Fine metal meshes stand across the tunnel of a lunar dust analyser. This part is the frame that carries one of them. The datum is the tunnel's centre line.

- The tunnel is 80 mm wide and 78 high. Its floor and lid are earthed metal. Some frames are live at 125 V and need 2 mm to earth.
- Each side is a 3 mm insulator with an upright slot, 41 mm long and 1.1 wide, in which the frame is bonded.
- Beyond the insulators there is free space to 49 mm from the centre line.
- The mesh is nickel, 79.2 × 73.4 mm, and is soldered on. A lead or earth strap is soldered on outside the tunnel.
- As much of the tunnel as possible must stay open to grains.
- Launch puts about 1 N on frame and mesh.
- 16 are needed a year.

Open area comes first, so the border is only 1.2 mm wide. The frame is 79.8 mm wide and 74 high. That leaves the required 2 mm to floor and lid, and an opening of 77.4 × 71.6 mm, 89 % of the tunnel. The slot's round ends let the frame sit 0.4 mm high or low, which would leave only 1.6 mm, so 2 mm shims on the floor carry it until the adhesive has set.

A tab 40 mm high on each side passes through the insulator's slot and stands out to 46 mm, tapering at its end so that it finds the slot. Each tab has two 1.3 mm holes beyond the insulator for a lead. With 0.8 mm sheet in a 1.1 slot, there is 0.15 mm a side for adhesive.

Such a thin border needs a stiff metal. Stainless 304 has almost three times the stiffness of aluminium and does not rust as plain steel does. It is flat, so a laser cuts it complete, without the clamping that would bend a 1.2 mm strip under a cutter. Nickel plating follows, because solder wets it far better than stainless.

The model, in FreeCAD:

```python
"""Grid. The frame that a mesh is stretched over."""

import FreeCAD as App
import Part
from FreeCAD import Vector

SIDES = (-1, 1)  # both ways from the centre line
MOUTH_W = 80
MOUTH_H = 78
LINER_T = 3
FOIL_T = 0.8
GRID_H = MOUTH_H - 4
GRID_TAB = 40
GRID_W = MOUTH_W - 0.2
GRID_BORDER = 1.2
TAB_X = 46
TAB_HOLE_X = 44.5
GRID_HOLE_AT = 14


def centred(w, h, r, z0, z1):
    """A block centred on the z axis, with its upright edges rounded."""
    block = Part.makeBox(w, h, z1 - z0, Vector(-w / 2, -h / 2, z0))
    upright = [e for e in block.Edges if e.BoundBox.ZLength > (z1 - z0) / 2]
    return block.makeFillet(r, upright)


def electrode(height, tab, holes):
    """A strip across the tunnel. A tapered tab is bonded into each insulator and stands out beyond it, with holes for a lead."""
    shoulder = GRID_W / 2
    quarter = [(shoulder, height / 2), (shoulder, tab / 2), (MOUTH_W / 2 + LINER_T, tab / 2), (TAB_X, tab / 2 - 2)]
    half = quarter + [(x, -y) for x, y in quarter[::-1]]
    corners = half + [(-x, -y) for x, y in half]
    points = [Vector(x, y, -FOIL_T / 2) for x, y in corners]
    strip = Part.Face(Part.makePolygon(points + points[:1])).extrude(Vector(0, 0, FOIL_T))
    drills = [
        Part.makeCylinder(1.3 / 2, FOIL_T, Vector(s * TAB_HOLE_X, y, -FOIL_T / 2))
        for s in SIDES
        for y in holes
    ]
    return strip.cut(drills)


grid = electrode(GRID_H, GRID_TAB, (-GRID_HOLE_AT, GRID_HOLE_AT))
grid = grid.cut(centred(GRID_W - 2 * GRID_BORDER, GRID_H - 2 * GRID_BORDER, 1, -FOIL_T, FOIL_T))

result = grid
Part.show(result)
```
